Current leaves each pole of a 250 A breaker through a heater strip, which works the overload release. This part joins that heater to the load terminal. x is from the pole's centre, y from the breaker's middle (load end negative), z from the panel.
- M8 terminal bolt at y −73; lugs up to 22 mm wide on a face at z 24; seat at z 20; case ends at y −82.5
- Two M3 screws from behind at x ±7.5, y −63.5
- Heater: 14 mm wide, upright, brazed on at the plane y −52, its top at z 40
- A steel magnet yoke stands below, with its upper corner at y −55, z 21.9; keep clear
- An insulating shield, y −58.8 to −57.8, comes down to z 26; keep clear
- 250 A continuously; the heater runs at an estimated 105 °C
- Yearly need: 300,000

The terminal face is level and the heater stands upright, so the plate is a simple L. I bend it from 4 mm ETP copper in a progressive die, tap it and silver plate it for the bolted joint. Copper also leads the heater's warmth away to the cable.

It is 22 mm wide: 250 / 88 = 2.8 A/mm². Beside the two tapped holes 64 mm² are left, which gives 3.9 A/mm² over a short length.

The bend has little freedom. With an inside radius of 5.5 mm, its outside passes the magnet yoke's corner by 0.5 mm; at 4 mm it would touch. The inside passes the shield's lower edge by 0.4 mm, and at 6.5 mm that gap would be gone. The bend also ends 0.5 mm short of the tapped holes. Pierced in the flat strip, holes this close would be pulled oval, so these two are drilled and tapped after bending.

Above the bend, 10.5 mm of flat upright remain. The 14 mm heater is brazed there.

The model, in CadQuery:

```python
"""Load plate."""

import cadquery as cq

SIDES = (-1, 1)
TERMINAL_Y, PAD_W, PAD_END = 73, 22, 82
PAD_Z = 20
STRAP_T = 4
PAD_SCREWS = (15, 127)
PAD_TOP = PAD_Z + STRAP_T
HEATER_Y = -52
HEATER_Z = (3.3, 40)

INSIDE_R = 5.5
OUTSIDE_R = INSIDE_R + STRAP_T
LEG_Y = HEATER_Y - STRAP_T  # inner face of the upright leg

# The section of the bent strip
plate = (
    cq.Workplane("YZ")
    .moveTo(-PAD_END, PAD_Z)
    .lineTo(HEATER_Y - OUTSIDE_R, PAD_Z)
    .tangentArcPoint((HEATER_Y, PAD_Z + OUTSIDE_R), relative=False)
    .lineTo(HEATER_Y, HEATER_Z[1])
    .lineTo(LEG_Y, HEATER_Z[1])
    .lineTo(LEG_Y, PAD_TOP + INSIDE_R)
    .tangentArcPoint((LEG_Y - INSIDE_R, PAD_TOP), relative=False)
    .lineTo(-PAD_END, PAD_TOP)
    .close()
    .extrude(PAD_W / 2, both=True)
)

# Bolt hole, tapped fixing holes and corner notches of the pad
pad = cq.Workplane("XY", origin=(0, 0, PAD_Z))
bolt_hole = pad.center(0, -TERMINAL_Y).circle(8.5 / 2).extrude(STRAP_T)
fixing_holes = (
    pad.pushPoints([(s * PAD_SCREWS[0] / 2, -PAD_SCREWS[1] / 2) for s in SIDES])
    .circle(3 / 2)
    .extrude(STRAP_T)
)
notches = (
    pad.pushPoints([(s * PAD_W / 2, -PAD_END) for s in SIDES])
    .rect(4, 4.4)
    .extrude(STRAP_T)
    .edges("|Z")
    .fillet(0.8)
)

result = plate.cut(bolt_hole).cut(fixing_holes).cut(notches)
```
